Ninety-six pistons move together in an air-displacement pipetting head, each through its own fixed O-ring. That makes 28,800 a year. Each must displace 250 µL in at most 52 mm, within 2%.

All lengths count down from the seat that carries the piston's head, at zero volume:
- O-ring, 2.4 bore, 0.7 cord: middle at 13.8.
- Tube below it, 2.7 bore: mouth at 82.6.
- Travel: 56 up, 11 down. The piston must never leave the ring or pass the mouth.

The seat is a pocket 4.3 across and 0.9 deep, with a 2.7 hole. A 1 mm foam pad lies over it, backed 1.9 above the seat. The pad gives 0.5 MPa at 30% squeeze and must hold the piston down with about 6 N. Seal drag is 1.6 N. Lab air, traces of reagents.

A diameter of 2.5 displaces 4.91 µL a mm, so 250 µL takes 50.9 mm. It stretches the ring 4% and leaves 0.1 mm a side in the tube.

The two ends of travel fix the length. At the bottom the shank may reach 82.6 - 11 = 71.6 below its seat. At the top the ring sits 69.8 below it. With 71.6 and a full round end, the straight shank still runs 0.5 mm past the ring's middle. The round end also lets the ring go on without a cut.

The head is 4 across and 1.2 high. It squeezes the pad by 0.3 and takes 0.5 x 12.6 = 6.3 N. It needs only 3.1 mm of wire, 1.2 diameters, so it can be headed instead of turning the whole piston from 4 mm bar. The shank is then ground and polished, since 0.01 mm on the diameter is 0.8% of volume. 316 resists traces of most reagents.

The part in FreeCAD (millimetres):

```python
"""Piston. Its origin is the tip of the round end and z runs up, so the face that lies on the seat is at z = 71.6. Heights (_H) count from the pipetting head's lower edge."""

import math
import FreeCAD as App
import Part
from FreeCAD import Vector

STROKE = 56
OVERTRAVEL = 11
MOUTH_H = -10.5
PISTON_D, PISTON_END_H = 2.5, MOUTH_H + OVERTRAVEL  # at zero volume; even on the lower stop no piston leaves its barrel
BARREL_TOP_H = math.ceil(PISTON_END_H + STROKE + PISTON_D / 2)  # on the upper stop the O-ring is still on the piston's shank
SEAL_TOP_H = BARREL_TOP_H + 1.5
KEEPER_H, KEEPER_T = SEAL_TOP_H + OVERTRAVEL, 3.5
PLATE_H = KEEPER_H + KEEPER_T
PAD_T = 1
PAD_SQUEEZE = 0.3
PISTON_HEAD_D, PISTON_HEAD_T = 4, 1.2
PISTON_L = PLATE_H - PAD_T + PAD_SQUEEZE - PISTON_END_H

shank = Part.makeCylinder(PISTON_D / 2, PISTON_L - PISTON_HEAD_T - PISTON_D / 2, Vector(0, 0, PISTON_D / 2))
head = Part.makeCylinder(PISTON_HEAD_D / 2, PISTON_HEAD_T, Vector(0, 0, PISTON_L - PISTON_HEAD_T))
round_end = Part.makeSphere(PISTON_D / 2, Vector(0, 0, PISTON_D / 2), Vector(0, 0, 1), -90, 0, 360)
piston = shank.fuse(head).fuse(round_end).removeSplitter()

result = piston
Part.show(result)
```
